- Camera foot under a drone's damped front plate.
- Datum: middle of the foot's top face, against the plate; y toward the rear, z up, mm.
- Plate: 2 thick, with 3.4 holes at x ±10, y 0; screws come from above.
- Two safety nuts and rubber lips, 7 across, hang below the plate at x ±22, y -6. They need about 2 of free room all round. Their screws hang from the frame above, not from the damped plate, and end at z -8.
- Camera: up to 0.3 kg, fixed from below by M4 screws at x ±25, y 5. A further M4 point is wanted facing forward at x 0, z -4.
- Hard landings give 2.5 g, or 7.4 N.
- Open to spray. 200 a year.

At 7.4 N strength is no issue; threads and obstacles shape this foot. It is milled from flat 6061 bar, 64 x 22 x 8 mm.

The forward M4 thread decides the thickness: on the middle of an 8 mm edge it has 2 mm of metal above and below. It is 7 mm deep and is made in a jig, since it faces sideways. The other four threads, two M3 and two M4, run straight through from the top.

The hanging nuts sit where the front corners would be, so both corners are cut away. What remains is a T: 33 mm wide in front and 64 mm behind. The edges keep 5.5 mm from each nut's centre, which is 2 mm clear of the rubber lip. Corners are rounded to 3.5 mm, inside ones too, so an ordinary end mill cuts the whole outline.

The nuts' screws end level with the foot's underside. A flat camera top that reaches under them has none of the 2 mm of free room, and they touch it when the plate rises on its dampers. Such a camera needs 2 mm washers between it and the foot, on screws 2 mm longer.

The part in FreeCAD (millimetres):

```python
"""Payload shoe."""

import FreeCAD as App
import Part
from FreeCAD import Vector

PITCH = {2.5: 0.45, 3: 0.5, 4: 0.7, 5: 0.8, 6: 1}
MOUNT_SPOTS = [(-22, -167), (22, -167), (-32, -134), (32, -134)]
SHOE, SHOE_Y, SHOE_SCREW_X, SHOE_TAP, SHOE_NOTCH = (64, 22, 8), -161, 10, 7, 5.5
UP = Vector(0, 0, 1)
SIDES = (1, -1)


def holes(d, depth, points, way=UP):
    return [Part.makeCylinder(d / 2, depth, Vector(*p), way * -1) for p in points]


def tapped(d, depth, points, way=UP):
    """Blind threads, with the core hole running on under them."""
    return holes(d, depth, points, way) + holes(d - PITCH[d], depth + 2 * PITCH[d], points, way)


def both_sides(half):
    """A polygon from its right half."""
    return half + [(-x, y) for x, y in reversed(half)]


(wide, deep, high), (x, y) = SHOE, MOUNT_SPOTS[1]
x, y = x - SHOE_NOTCH, y - SHOE_Y + SHOE_NOTCH  # clears the nuts under the front dampers
points = both_sides([(x, -deep / 2), (x, y), (wide / 2, y), (wide / 2, deep / 2)])
profile = Part.makePolygon([Vector(*p, 0) for p in points + points[:1]])
shoe = Part.Face(profile).extrude(Vector(0, 0, -high))
shoe = shoe.makeFillet(3.5, [e for e in shoe.Edges if e.BoundBox.ZLength > high / 2])

shoe = shoe.cut(holes(3, high, [(s * SHOE_SCREW_X, 0, 0) for s in SIDES]))
shoe = shoe.cut(holes(4, high, [(s * 25, 5, 0) for s in SIDES]))  # for the camera
shoe = shoe.cut(tapped(4, SHOE_TAP, [(0, -deep / 2, -high / 2)], Vector(0, -1, 0)))

result = shoe.removeSplitter()
Part.show(result)
```
